In an electric cylinder the piston must slide without turning, although its ball screw twists it with up to 3.8 N m. This part sits in the aluminium piston and runs along a fixed steel key. From the cylinder's axis, the key is 8 mm wide and its inner face lies at 20.5 mm; the barrel's bore has a 25 mm radius. The piston's pocket is 14 mm along the travel and 13 mm across, with 2 mm corner radii and its floor at 18.5 mm. Travel is 150 mm at up to 250 mm/s, in grease, and the key has to be entered blind at assembly. We need 450 a year.

Aluminium sliding on a steel key would wear, so the contact is a replaceable acetal block, milled to shape. It is 0.06 mm larger than its pocket each way and presses in without screws. A 0.5 mm chamfer round the bottom starts it.

The block is 5 mm thick and ends 23.5 mm from the axis, where its corners still clear the bore. Its slot is milled 8.1 mm wide. Pressing the block in closes the slot by 0.06 mm, to about 8.04 mm, which leaves the key about 0.04 mm of play. The slot's floor is at 20 mm, half a millimetre below the key, so only the flanks touch.

That leaves 3 mm of flank along 13 mm. The force is 3.8 N m / 0.022 m = 173 N, or 4.4 MPa at the peak, which greased acetal carries. Both mouths of the slot flare by 0.5 mm at 45°, so the block finds the key when the barrel slides over the piston.

CAD program (FreeCAD, mm):

```python
"""Key shoe. It takes the screw's torque from the piston to the key, on greased acetal.

Its origin is on the pocket's floor, 18.5 mm from the cylinder's axis; z points outward, and x along the travel."""

import FreeCAD as App
import Part
from FreeCAD import Vector

LEAD_IN = 0.5
PRESS = 0.06
KEYWAY_X = 20
SHOE_L = 14
SHOE_W = 13
SHOE_T = 5
SHOE_CORNER = 2
SHOE_SLOT = 8.1
SHOE_X = 18.5

length = SHOE_L + PRESS
width = SHOE_W + PRESS
shoe = Part.makeBox(length, width, SHOE_T, Vector(-length / 2, -width / 2, 0))
corners = [e for e in shoe.Edges if abs(e.CenterOfMass.z - SHOE_T / 2) < 0.01]
shoe = shoe.makeFillet(SHOE_CORNER + PRESS / 2, corners)
shoe = shoe.makeChamfer(LEAD_IN, [e for e in shoe.Edges if abs(e.CenterOfMass.z) < 0.01])

floor = KEYWAY_X - SHOE_X
half = SHOE_SLOT / 2
flare_x = length / 2 - LEAD_IN
mouth = half + SHOE_L - flare_x  # both mouths flare at 45 degrees
points = [
    Vector(-SHOE_L, -mouth, floor),
    Vector(-flare_x, -half, floor),
    Vector(flare_x, -half, floor),
    Vector(SHOE_L, -mouth, floor),
    Vector(SHOE_L, mouth, floor),
    Vector(flare_x, half, floor),
    Vector(-flare_x, half, floor),
    Vector(-SHOE_L, mouth, floor),
]
slot = Part.Face(Part.makePolygon(points + points[:1])).extrude(Vector(0, 0, SHOE_T))
shoe = shoe.cut(slot).removeSplitter()

result = shoe
Part.show(result)
```
